- Covers the greased mechanism in the top of a round gripper and stays visible in use.
- Sits in a recess Ø23.2 and 1 deep, centred on the axis, and should lie flush.
- Three jaws rise through it at 60°, 180° and 300°. Each is 5.94 wide, with its inner end at radius 7 when closed, and moves 3 outward.
- Held by three M2 screws with Ø4 heads, in threads on Ø17 at 0°, 120° and 240°.
- A moving part below comes within 0.35 of the recess floor, so nothing may hang down.
- No working load; dry indoor air; 2,000 a year.

With no load to carry, a flat plate will do. Stainless 304 sheet of 1 mm fills the recess flush and needs no coating on its cut edges. Laser cutting suits 2,000 a year, as a punching die would have little to earn back. The plate is then tumbled and polished.

The outline is Ø23, which leaves 0.1 mm all round. Three notches, 6.3 mm wide, clear the jaws by 0.18 mm on each side when the plate is turned true to them. They end at radius 5.8, or 1.2 mm short of a closed jaw. That leaves links about 7 mm wide between the centre and the three screwed lobes. The 2.4 mm holes let the M2 screws find their threads while the recess centres the plate. The recess does not stop it turning, though: the 0.2 mm of play at the screws becomes 0.26 mm at the notches' outer ends, enough to rub on a jaw. So the plate is turned until a 0.1 mm feeler passes on both sides of each jaw, and held there while the screws are tightened.

The model, in build123d:

```python
"""Cover."""

from build123d import *

JAW_ANGLES = (60, 180, 300)
MOUNT_ANGLES = (0, 120, 240)
COVER_D = 23
COVER_T = 1
NOTCH_W = 6.3
NOTCH_R = 5.8
NOTCH_FILLET = 0.3
SCREW_CIRCLE = 17
COVER_HOLE_D = 2.4
OUTWARD = (Align.MIN, Align.CENTER)

with BuildPart() as cover:
    with BuildSketch():
        Circle(COVER_D / 2)
        with PolarLocations(NOTCH_R, len(JAW_ANGLES), JAW_ANGLES[0]):
            RectangleRounded(COVER_D, NOTCH_W, NOTCH_FILLET, align=OUTWARD, mode=Mode.SUBTRACT)
        with PolarLocations(SCREW_CIRCLE / 2, len(MOUNT_ANGLES), MOUNT_ANGLES[0]):
            Circle(COVER_HOLE_D / 2, mode=Mode.SUBTRACT)
    extrude(amount=COVER_T)

result = cover.part
```
